A robot's forearm splits at z = 0 into two shells; this is the +z one, 3,000 a year. The elbow axis is the origin, x points to the tool, and the roll axis runs along x at y = −8.

Elbow: a 45 x 25 x 35 mm servo on the axis, face at z = 24.9, long end toward 202° from x, four lugs for 2 mm screws, 20 mm horn. The cheek beside it stands at z = 31.4. Behind the elbow keep within 47 mm of the axis.

Roll: a 34 x 20 x 23 mm servo, face at x = 39.5, reaches up to z = 24. Its bracket has two feet, 1.2 mm thick with undersides at z = −1.2, round shell screws at (45, 6.6) and (45, −22.6). A coiled lead turns at x = 44.7. A 32 x 4 mm bearing sits at x = 49 to 53 and takes 0.4 N m of bending; the wrist turns from x = 54.7.

The elbow servo stalls at 2.9 N m.

Both servos and the bearing have to be laid in from the open side, so this is a half shell, moulded in ABS with 2 mm walls and all ribs drawn along z.

Its side lies at z = 30.7, 0.7 mm from the cheek. The elbow servo stands on four bosses, with two ribs against its flanks. The tail is a half round of 19.7 mm radius that stays within 43.6 mm of the elbow axis.

The bearing lies in a half seat between two lips about 1.2 mm thick. The seat is 31.92 mm across for a 32 mm ring, and the shells meet face to face there, so their screws nip the ring. The front screw bosses are cut back to z = 0, and the bracket's feet lie on them and are clamped by the same screws. Two ribs guide the roll servo's tail. A thin bulkhead at x = 42 keeps the coiled lead off the bracket.

The model, in FreeCAD:

```python
"""Forearm horn half."""

import FreeCAD as App
import Part
from FreeCAD import Vector
from math import atan2, cos, degrees, pi, radians, sin, sqrt, tan

FOREARM_L = 107.5
FOREARM_Y = -8  # the roll axis lies beside the elbow axis
WALL = 2
RIB = 1.2
DRAFT = 1  # outer skins
FINE = 0.6  # ribs, bosses and pockets
CHAMFER = 4.2
SEAM = 0.2  # shadow gap between two shells
TONGUE_H = 1.2
SKIN = 1  # wall left beside a tongue
PLAY = 0.1  # a side, between mouldings and what they locate
JOINT_GAP = 0.7  # between a link and its cheek
ROLL_GAP = 0.5
MARK_W, MARK_L, MARK_DEPTH = 2, 4, 0.4  # zero marks
ST2_PILOT, ST2_BOSS = 1.6, 4
PILOT_DEPTH = 7.5
POST_Z = -TONGUE_H  # where the posts of two half shells meet
LARGE_HORN_D = 20
HORN_Z = 6.5
LARGE_SERVO_LENGTH, LARGE_SERVO_WIDTH, LARGE_SERVO_HEIGHT, LARGE_SERVO_NOSE = 45, 25, 35, 11
SMALL_SERVO_LENGTH, SMALL_SERVO_WIDTH, SMALL_SERVO_HEIGHT, SMALL_SERVO_NOSE = 34, 20, 23, 10
LUG_INSET = 2.5
SERVO_SINK = HORN_Z - JOINT_GAP  # the servo's face under the link's side
ARM_BEARING_OUTER, ARM_BEARING_LIP = 32, 30
SEAT_GRIP = 0.08
ROLL_HUB_NECK, ROLL_HUB_SEAT_Z, ROLL_HUB_TOP = 8, 9.5, 13.5
LIP_T = 1.2
ELBOW_INNER = 31.4
WRIST_LENGTH = 52.8
BRACKET_T = 1.2
FORE_HALF = ELBOW_INNER - JOINT_GAP
FORE_R, BARREL_R = 19.7, 20.4
TAIL_X = -22.5
FORE_END = FOREARM_L - WRIST_LENGTH - ROLL_GAP
J3_SERVO_ANGLE = 22
J4_SERVO_X = FORE_END - LIP_T - ROLL_HUB_TOP
FOOT_SCREW_X, FOOT_SCREW_Y = 45, 14.6  # the front screws also clamp the feet of the J4 servo's bracket
FORE_SCREWS = [(-36.6, -13.8), (-31.3, 4.5), *((FOOT_SCREW_X, FOREARM_Y + s * FOOT_SCREW_Y) for s in (1, -1))]
BULKHEAD_X = 42  # keeps the wrist lead's coil off the bracket

UP = Vector(0, 0, 1)


def lean(height, draft=FINE):
    return abs(height) * tan(radians(draft))


def belt(a, b, r, z):
    """The outline that a belt takes round two circles of radius r about a and b."""
    a, b = Vector(*a, z), Vector(*b, z)
    along = (b - a).normalize() * r
    across = Vector(-along.y, along.x, 0)
    return Part.Wire([
        Part.Arc(a + across, a - along, a - across).toShape(),
        Part.makeLine(a - across, b - across),
        Part.Arc(b - across, b + along, b + across).toShape(),
        Part.makeLine(b + across, a + across),
    ])


def arch(x, y, r, end, z):
    """A half round about (x, y) whose sides run along x to a square end."""
    left, right = Vector(x, y + r, z), Vector(x, y - r, z)
    end_right, end_left = Vector(end, y - r, z), Vector(end, y + r, z)
    return Part.Wire([
        Part.Arc(left, Vector(x - r, y, z), right).toShape(),
        Part.makeLine(right, end_right),
        Part.makeLine(end_right, end_left),
        Part.makeLine(end_left, left),
    ])


def plate(x0, x1, y0, y1, z, grow=0):
    x0, x1, y0, y1 = x0 - grow, x1 + grow, y0 - grow, y1 + grow
    return Part.makePolygon([Vector(x0, y0, z), Vector(x1, y0, z), Vector(x1, y1, z), Vector(x0, y1, z), Vector(x0, y0, z)])


def pin(d, z0, z1, at=(0, 0), grow=0):
    """A round boss or hole that is d across at z0 and widens toward z1 by the draft."""
    base, axis, h = Vector(*at, z0), Vector(0, 0, 1 if z1 > z0 else -1), abs(z1 - z0)
    return Part.makeCone(d / 2, d / 2 + lean(h, grow), h, base, axis) if grow else Part.makeCylinder(d / 2, h, base, axis)


def pilot(d, mouth, floor, at):
    """A drafted hole for a thread-forming screw."""
    return pin(d - lean(mouth - floor), floor, mouth, at, FINE)


def rib(x0, x1, y0, y1, tip, root):
    """A rib or pocket that has these sizes at its tip and widens toward its root."""
    return Part.makeLoft([plate(x0, x1, y0, y1, tip), plate(x0, x1, y0, y1, root, lean(root - tip))], True, True)


def web(a, b, width, tip, root):
    """A rib with round ends from a to b."""
    return Part.makeLoft([belt(a, b, width / 2, tip), belt(a, b, width / 2 + lean(root - tip), root)], True, True)


def inner_edge(edge, wall):
    return edge - wall * (2 - sqrt(2))


def turned(*corners):
    """A solid of revolution about z through corners (r, z)."""
    points = [Vector(r, 0, z) for r, z in corners]
    return Part.Face(Part.makePolygon(points + points[:1])).revolve(Vector(0, 0, 0), UP, 360)


def along_x(shape, x, y):
    """The shape at (x, y), with its z along x of the piece."""
    return shape.transformed(App.Placement(Vector(x, y, 0), App.Rotation(Vector(0, 1, 0), 90)).toMatrix())


def j3_seat(shape):
    return shape.rotated(Vector(0, 0, 0), UP, J3_SERVO_ANGLE)


LUGS = [
    (x, s * (LARGE_SERVO_WIDTH / 2 - LUG_INSET))
    for x in (LARGE_SERVO_NOSE - LUG_INSET, LARGE_SERVO_NOSE - LARGE_SERVO_LENGTH + LUG_INSET)
    for s in (1, -1)
]


def servo_seat():
    """Four bosses under the servo's lugs and two ribs that take its flanks."""
    face, root = FORE_HALF - SERVO_SINK, FORE_HALF + 4
    front, rear = [
        rib(x - RIB / 2, x + RIB / 2, -45, 45, face - LARGE_SERVO_HEIGHT / 2, root)
        for x in (-LARGE_HORN_D / 2 - 3.5, LARGE_SERVO_NOSE - LARGE_SERVO_LENGTH + 3 * LUG_INSET + 0.5)
    ]
    servo = rib(-60, 60, -LARGE_SERVO_WIDTH / 2 - PLAY, LARGE_SERVO_WIDTH / 2 + PLAY, face + SEAM, -1)
    return front.fuse(rear).cut(servo).fuse([pin(ST2_BOSS + 0.4, face, root, at, FINE) for at in LUGS])


def servo_holes():
    face = FORE_HALF - SERVO_SINK
    return [pin(LARGE_HORN_D + 1, face, FORE_HALF), *(pilot(ST2_PILOT, face, FORE_HALF - SKIN - 0.1, at) for at in LUGS)]


def shell_posts(screws, walls):
    """Bosses for the shell's screws; tied to the wall."""
    posts = []
    for x, v in screws:
        outward = degrees(atan2(v - FOREARM_Y, x - TAIL_X))  # keeps the seam of the cone inside its tie
        posts.append(pin(ST2_BOSS, POST_Z, FORE_HALF, (x, v), FINE).rotated(Vector(x, v, 0), UP, outward))
    ties = [web(at, wall, RIB, POST_Z, FORE_HALF) for at, wall in zip(screws, walls)]
    return posts + ties


def roll_bore(servo_x, y):
    """The seat of a rolling joint's bearing between its two lips; the halves' screws nip the ring."""
    lip, seat, near = ARM_BEARING_LIP / 2, (ARM_BEARING_OUTER - SEAT_GRIP) / 2, ROLL_HUB_SEAT_Z - PLAY
    back, top = near - LIP_T - 2 * PLAY, ROLL_HUB_TOP
    corners = [(0, back), (lip, back), (lip, near), (seat, near), (seat, top), (lip, top), (lip, top + 4), (0, top + 4)]
    return along_x(turned(*corners), servo_x, y)


def roll_servo_room(y, play):
    """The drafted gap in the horn half's ribs that guides a rolling joint's servo in, tail first."""
    reach = SMALL_SERVO_WIDTH / 2 + play
    return rib(0, 60, y - reach, y + reach, SMALL_SERVO_LENGTH - SMALL_SERVO_NOSE, -1)


def zero_mark(x, y, top):
    """A short groove that runs back from a gap at x."""
    outline = arch(x - MARK_L + MARK_W / 2, y, MARK_W / 2, x + 1, top - MARK_DEPTH)
    return Part.Face(outline).extrude(Vector(0, 0, MARK_DEPTH))


def forearm_form(wall=0):
    start, inset = (-2 * TONGUE_H, wall - lean(2 * TONGUE_H, DRAFT)) if wall else (SEAM / 2, 0)
    top, edge = FORE_HALF - wall, inner_edge(CHAMFER, wall)
    # insets of the drafted skin where the chamfer starts and at the top
    lower, upper = inset + lean(top - edge - start, DRAFT), inset + lean(top - start, DRAFT)
    body = Part.makeLoft([
        arch(TAIL_X, FOREARM_Y, FORE_R - inset, FORE_END - inset, start),
        arch(TAIL_X, FOREARM_Y, FORE_R - lower, FORE_END - lower, top - edge),
        arch(TAIL_X, FOREARM_Y, FORE_R - upper - edge, FORE_END - upper, top),
    ], True, True)
    barrel = turned((0, start), (BARREL_R - inset, start), (BARREL_R - lower, top - edge), (BARREL_R - upper - edge, top), (0, top))
    return body.fuse(barrel.rotated(Vector(0, 0, 0), UP, -90)).removeSplitter()


root, y, lip_x = FORE_HALF, FOREARM_Y, J4_SERVO_X + ROLL_HUB_SEAT_Z - PLAY
walls = [(TAIL_X + (x - TAIL_X) * 1.12, y + (v - y) * 1.12) for x, v in FORE_SCREWS[:2]]

# round the J4 servo and its bearing
back = J4_SERVO_X - SMALL_SERVO_HEIGHT
rear, front = [rib(x - RIB / 2, x + RIB / 2, y - 25, y + 25, 2 * TONGUE_H, root) for x in (back + 7, back + 16)]
ribs = rear.fuse(front).cut(roll_servo_room(y, 2 * PLAY).translated(Vector(0, 0, 5 * PLAY)))
bulkhead = rib(BULKHEAD_X, BULKHEAD_X + RIB, y - 9, y + 9, 0, root)
bulkhead = bulkhead.cut(along_x(pin(ROLL_HUB_NECK + 1.2, -1, RIB + 1), BULKHEAD_X, y))
more = [bulkhead, rib(lip_x - LIP_T, lip_x - 0.1, y - 25, y + 25, 0, root)]
for x, v in FORE_SCREWS[2:]:
    for end, width in ((x, WALL), (lip_x - LIP_T, ST2_BOSS - 0.6)):
        more.append(web((x, v), (end, y + (v - y) * 1.2), width, 0, root))
more += [rib(lip_x - 0.5, FORE_END, y + v - RIB / 2, y + v + RIB / 2, 0, root) for v in (-8, 0, 8)]
more += [rib(lip_x - 0.5, FORE_END, y + v0, y + v1, 0, root) for v0, v1 in ((15.6, 25), (-25, -15.6))]
ribs = ribs.fuse(more).removeSplitter()

room = forearm_form(WALL).cut([ribs, *shell_posts(FORE_SCREWS, walls)])
room = room.cut(j3_seat(servo_seat())).removeSplitter()

# the halves close on the bearing
land = Part.makeBox(FORE_END - SKIN - (lip_x - WALL - 1), 2 * (FORE_R - SKIN), SEAM, Vector(lip_x - WALL - 1, y - FORE_R + SKIN, 0))
inset = SKIN + PLAY
tongue = Part.Face(arch(TAIL_X, y, FORE_R - inset, lip_x - WALL, -TONGUE_H)).extrude(Vector(0, 0, TONGUE_H + SEAM))
tongue = tongue.fuse(pin(2 * (BARREL_R - inset), -TONGUE_H, SEAM)).removeSplitter()
half = forearm_form().fuse([land, tongue]).removeSplitter()
half = half.cut(room).cut(roll_bore(J4_SERVO_X, y)).removeSplitter()

holes = [pilot(ST2_PILOT, POST_Z, POST_Z + PILOT_DEPTH, at) for at in FORE_SCREWS]
holes += [j3_seat(hole) for hole in servo_holes()] + [zero_mark(FORE_END - 0.5, y, root)]
holes += [pin(ST2_BOSS + 1, POST_Z, POST_Z + BRACKET_T, at) for at in FORE_SCREWS[2:]]  # the bracket's feet lie on these bosses

result = half.cut(holes).removeSplitter()
Part.show(result)
```
